This part carries a small end wheel under a pool robot and lets the owner set its direction by hand, without tools, to straight or 15° either way.

Datum: the steering axis and the pool floor, x outward. The tray has a socket from 45.5 to 62 mm high, reachable from above; its bore narrows upward from 11.05 to 10.75 mm. Its ceiling at 45.5 mm has three blind holes, 3.5 mm across and 2 mm deep, 15° apart about the axis; the middle one is at x 18, y 16. Two stops on the tray meet a flat face 8 mm behind the axis at ±15°. The room reaches 18 mm behind the axis and 39 mm to each side. Ahead it is open: the ceiling ends at the tray's outer wall, about 29 mm from the axis.

The wheel is 40 mm across and 11.8 mm wide at its hub. Its 4 mm steel pin lies at x 17, 21 mm high. Worst load: 40 N up on the wheel. Pool water; 60,000 a year.

Setting by hand needs a spring and a pivot in one piece, so I choose acetal, which flexes repeatedly and slides in the socket. It is moulded, with two slides for the arms.

Two slanting arms carry the wheel 17 mm from the axis. The gap, 12.8 mm at the pin, leaves 0.5 mm on each side of the hub, and the pin's holes are 3.96 mm for a press fit.

The stem is 10.5 mm thick, with a pilot for a 3.9 mm screw. It stands 0.3 mm above the socket, so a washer clamps the stem and leaves it free to turn. The load bends it with 40 × 17 = 680 N mm, about 6 MPa.

Beside the crown runs a springy lug, 2 mm thick at its root, with a 3.3 mm pin that enters the tray's hole by 1.4 mm. Pressing the lug down frees it. A shelf below stops the lug before it is overbent.

One setting decides the height of the lug's end. With the wheel turned 15° toward the lug's side, the end lies level with the tray's wall; without a leg it would be only 2.4 mm under the ceiling, where a fingertip cannot press it. So the end beyond x 28 hangs 10 mm lower, on a leg 3 mm thick, which leaves 12.4 mm for the finger. The leg stands 2 mm ahead of the shelf and passes it when the lug is pressed; the end's underside is 30 mm above the pool floor.

The model, in build123d:

```python
"""Fork. Built on its steering axis, with +x outward."""

from math import radians, tan
from build123d import *

DRAFT = 1
RIB_DRAFT = 0.6
BIG_PILOT = 3.1
RECESS_Z = 45.5
AXLE_PRESS = 0.04
TRAIL = 17
GUIDE_Z = 21
GUIDE_PIN_D = 4
GUIDE_BOSS_Y = 11.5
FORK_GAP, FORK_HALF, FORK_Z = 6.2, 10.7, 42.3
STEM_D, STEM_Z, STEM_FLOAT = 10.5, 62, 0.3
LIMIT_PIN = (18, 16)
LUG_THICK = 2
CROWN_BACK = 8


def lean(height, angle=DRAFT):
    """What a face of that height loses to its draft."""
    return abs(height) * tan(radians(angle))


def outline(corners, plane=Plane.XZ):
    """A closed sketch through corners; a third number rounds that corner."""
    points = [c[:2] for c in corners]
    if sum(a[0] * b[1] - b[0] * a[1] for a, b in zip(points, points[1:] + points[:1])) < 0:
        points.reverse()
    with BuildSketch(plane) as sketch:
        Polygon(*points, align=None)
        for corner in corners:
            if len(corner) == 3:
                fillet(sketch.vertices().sort_by_distance(corner[:2])[0], corner[2])
    return sketch.sketch


def turned(corners, span=360):
    """A section (radius, height) revolved about z; a part of a turn lies evenly about +x."""
    with BuildPart() as solid:
        revolve(outline(corners, Plane.XZ.rotated((0, 0, -span / 2 if span < 360 else 0))), Axis.Z, span)
    return solid.part


def post(diameter, root, tip, angle=RIB_DRAFT):
    """A drafted boss or core pin along z, with that diameter at its tip."""
    return turned([(0, root), (diameter / 2 + lean(tip - root, angle), root), (diameter / 2, tip), (0, tip)])


def pilot(diameter, mouth, floor):
    """The drafted hole for a tapping screw, with that diameter half way down."""
    return post(diameter - lean(floor - mouth, RIB_DRAFT), mouth, floor)


def rib(x0, x1, y0, y1, root, tip, angle=RIB_DRAFT):
    """A drafted block along z, with those sizes at its tip."""
    with BuildPart() as solid:
        for height, more in ((root, lean(tip - root, angle)), (tip, 0)):
            with BuildSketch(Plane.XY.offset(height)):
                with Locations(((x0 + x1) / 2, (y0 + y1) / 2)):
                    Rectangle(abs(x1 - x0) + 2 * more, abs(y1 - y0) + 2 * more)
        loft(ruled=True)
    return solid.part


def block(x0, x1, y0, y1, z0, z1):
    with BuildPart() as solid:
        with Locations(((x0 + x1) / 2, (y0 + y1) / 2, (z0 + z1) / 2)):
            Box(abs(x1 - x0), abs(y1 - y0), abs(z1 - z0))
    return solid.part


def across(corners, y0, y1):
    """A section (x, z) extruded from y0 to y1."""
    with BuildPart() as solid:
        extrude(outline(corners, Plane.XZ.offset(-y0)), y1 - y0, dir=(0, 1, 0))
    return solid.part


def rod(diameter, x, z, y0, y1):
    """A cylinder along y."""
    with BuildPart() as solid:
        with Locations((x, (y0 + y1) / 2, z)):
            Cylinder(diameter / 2, abs(y1 - y0), rotation=(90, 0, 0))
    return solid.part


def cut(shapes):
    add(shapes, mode=Mode.SUBTRACT)


LUG_ROOT_X, LUG_Y, LUG_WIDTH = -2, FORK_HALF + 1.3, 8
LUG_UNDERSIDE = [(24.7, FORK_Z, 1), (25, FORK_Z - 12.2)]  # the back of the leg on which its end hangs, to leave 12.4 for the finger
LUG_LEG = 3  # thickness of that leg
LUG_STOP_X, LUG_STOP_Z = 22.5, FORK_Z - 2.8


def fork_arm(inset, y):
    """An arm's outline at y, slanting from the crown down to the axle."""
    with BuildSketch(Plane.XZ.offset(-y)) as arm:
        SlotCenterPoint((0, GUIDE_Z + 25), (TRAIL, GUIDE_Z), 11 - 2 * inset)
    return arm.sketch


def fork_gap():
    """The wheel's room between the arms."""
    return rib(-60, 90, -FORK_GAP, FORK_GAP, -30, FORK_Z)


crown, outer = RECESS_Z - 0.05, LUG_Y + LUG_WIDTH
with BuildPart() as fork:
    for side in (-1, 1):
        loft([fork_arm(0, side * (FORK_GAP - 1)), fork_arm(0.1, side * FORK_HALF)], ruled=True)
        cut(Solid.extrude(fork_arm(1.4, side * FORK_HALF).face(), (0, -2 * side, 0)))
        add(rod(8.5, TRAIL, GUIDE_Z, side * (FORK_GAP + 1), side * GUIDE_BOSS_Y))
    # the shelf that stops the pressed lug
    add(Rot(X=-90) * rib(4, LUG_STOP_X, -LUG_STOP_Z + 3, -LUG_STOP_Z, FORK_GAP - 1, LUG_Y + 3.5))
    cut([fork_gap(), block(-40, 40, -20, 20, FORK_Z, 90)])
    extrude(outline([(-CROWN_BACK, -FORK_HALF, 3), (11, -FORK_HALF, 1), (11, FORK_HALF, 1), (LUG_ROOT_X, FORK_HALF), (LUG_ROOT_X, outer), (-CROWN_BACK, outer, 3)], Plane.XY.offset(FORK_Z)), crown - FORK_Z)
    # the springy lug with the limit pin
    plan = extrude(outline([(LUG_ROOT_X - 1, LUG_Y), (33, LUG_Y, 2), (32, outer + 3, 3), (23, outer + 3, 4), (19, outer, 4), (LUG_ROOT_X - 1, outer)], Plane.XY.offset(FORK_Z - 15)), 20, mode=Mode.PRIVATE)
    (knee, *_), (toe, low) = LUG_UNDERSIDE
    top = [(35, low + 3), (toe + LUG_LEG, low + 3, 1), (knee + LUG_LEG, FORK_Z + 2.6), (15, FORK_Z + 2.6), (12, FORK_Z + LUG_THICK), (LUG_ROOT_X - 2, FORK_Z + LUG_THICK)]
    add(plan & across([(LUG_ROOT_X - 2, FORK_Z), *LUG_UNDERSIDE, (35, low), *top], 0, 30))
    add(Pos(*LIMIT_PIN) * turned([(0, FORK_Z + 1), (1.65, FORK_Z + 1), (1.6, RECESS_Z + 1), (1.2, RECESS_Z + 1.4), (0, RECESS_Z + 1.4)]))
    add(turned([(0, crown - 1), (STEM_D / 2 + 0.1, crown - 1), (STEM_D / 2 - 0.07, STEM_Z - 0.1), (STEM_D / 2 - 0.4, STEM_Z + STEM_FLOAT), (0, STEM_Z + STEM_FLOAT)]))
    cut(pilot(BIG_PILOT, STEM_Z + 1, FORK_Z + 2))
    cut(rod(GUIDE_PIN_D - AXLE_PRESS, TRAIL, GUIDE_Z, -15, 15))

result = fork.part
```
